This plate carries the last joint of a robot arm on the end of an upright side plate. Put the origin on the joint's axis, in the plane of the side plate's end; z points to the tool.

- Side plate: its end covers x 40 to 52 and y ±32. It has M5 threads at x 46, y ±9 and ±27, and 4 mm dowels at x 46, y ±18, standing out 8 mm.
- Joint: its 74 mm rear flange sits at z 10. A 53.97 mm pilot reaches 4 mm further back. Behind it the joint's encoder, 48 mm across, and its cable tube reach to z -3, and its leads come out there. The flange has eight M4 threads on a 64 circle, the first at 22.5°, screwed from behind. A 4 mm clocking pin stands at x -32.
- Cover: two tabs bear at y ±38, each with an M3 screw at x 26, z 5.5.

Loads are 54 N m about x, 54 N m about y (from the forearm's roll joint, with the wrist bent square) and 28 N m about z. It is dry. We build 150 a year.

Both neighbours fix the thickness at 10 mm, so the work lies in the outline and the screws. I mill it from 6061 plate and anodise it; 150 a year doesn't repay a casting tool.

A 54 mm bore takes the pilot. Round it the plate follows a 39 mm radius, just outside the joint's flange, cut to flats 76 mm apart for the cover's tabs. Toward the side plate it tapers to that plate's 64 mm width.

The M5 heads sink into 9 mm counterbores, 5.3 deep, and stay below the joint's face with 4.7 mm of metal under them. Under 54 N m about x the outer screws see 54,000 x 27 / (2 x (27² + 9²)) = 900 N. The 54 N m about y tilts the plate about the side plate's edge, 6 mm from the screws: 54,000 / 6 / 4 = 2,250 N each. Both at once ask 3,150 N of an outer screw. An M5 of class 8.8, fully tightened, clamps with some 6,500 N, twice that.

The dowel and pin holes are 4.02 mm, so the plate slips on by hand and still locates.

The part in CadQuery (millimetres):

```python
"""Wrist deck."""

import math
import cadquery as cq

WRIST_LINK = 174  # wrist axis to the tool face
PITCH = {3: 0.5}
CLEARANCE = {4: 4.5, 5: 5.5}
DOWEL, PRESS = 4, 0.02  # a dowel's hole is that much smaller on the side that holds it, and that much larger in a deck
OUTPUT_FLANGE = 6  # thickness
SPIGOT = 3  # height of the pilots at both ends of a module
MOUNT_SCREWS = 8


def joint_size(**j):
    """A joint module's catalogue sizes, and the levels that follow from them."""
    j["rotor_front"] = j["input_end"] - 1.5
    j["stack_back"] = j["rotor_front"] - 2 - j["stack"]
    j["wall_front"] = j["stack_back"] - j["winding"] - 1
    j["back"] = j["wall_front"] - j["back_wall"]
    j["mount"] = j["back"] + SPIGOT
    j["link_face"] = j["output_face"] + OUTPUT_FLANGE
    return j


SIZE_14 = joint_size(
    flange=74, circle=64, body=54, output_face=19, input_end=-32.5,
    stack=8, winding=4, back_wall=3.5, mount_screw=4)
DRIVEN_FACE = 40  # middle plane to the face by which a link sits on a pitch module's output
FRAME_SCREW = 5
TOOL_FLANGE = 7  # thickness over the output flange of axis 6
SEAT_6 = WRIST_LINK - TOOL_FLANGE - SIZE_14["link_face"]  # the roll module's seat, from the wrist axis

cheek, thick, half = DRIVEN_FACE, 12, 32
deck, deck_thick, deck_half = SEAT_6 + SIZE_14["mount"], 10, 38
tab_x, tab_z = 26, 88


def blind_thread(plane, d, depth):
    """A threaded hole's core and its relief, down from the plane."""
    thread = cq.Workplane(plane).circle(d / 2).extrude(-depth)
    core = cq.Workplane(plane).circle((d - PITCH[d]) / 2).extrude(-(depth + 3 * PITCH[d]))
    return thread.union(core)


# Across a cheek's end: its four screws, and the two dowels between them.
outer = half - 5
screws = [-outer, -outer / 3, outer / 3, outer]
dowels = [-2 * outer / 3, 2 * outer / 3]
cheek_end = deck - deck_thick
deck_pin = (-SIZE_14["circle"] / 2, 0)  # the clocking pin of the module's housing

j, x = SIZE_14, cheek + thick / 2
back = max(j["flange"] / 2 + 1, deck_half + 1)
arc_x = -math.sqrt(back**2 - deck_half**2)

plate = (
    cq.Workplane("XY")
    .moveTo(arc_x, -deck_half)
    .lineTo(cheek - 10, -deck_half)
    .lineTo(cheek + thick, -half)
    .lineTo(cheek + thick, half)
    .lineTo(cheek - 10, deck_half)
    .lineTo(arc_x, deck_half)
    .threePointArc((-back, 0), (arc_x, -deck_half))
    .close()
    .extrude(deck_thick)
    .faces(">Z").workplane(origin=(0, 0, deck_thick)).tag("top")
    .pushPoints([(0, 0)])
    .hole(j["body"])
    .workplaneFromTagged("top")
    .polarArray(j["circle"] / 2, 180 / MOUNT_SCREWS, 360, MOUNT_SCREWS)
    .hole(CLEARANCE[j["mount_screw"]])
    .workplaneFromTagged("top")
    .pushPoints([(x, y) for y in dowels] + [deck_pin])
    .hole(DOWEL + PRESS)
    .workplaneFromTagged("top")
    .pushPoints([(x, y) for y in screws])
    .cboreHole(CLEARANCE[FRAME_SCREW], 9, FRAME_SCREW + 0.3)
)
for s in (-1, 1):
    side = cq.Plane(origin=(tab_x, s * deck_half, tab_z - cheek_end), xDir=(1, 0, 0), normal=(0, s, 0))
    plate = plate.cut(blind_thread(side, 3, 7))

result = plate
```
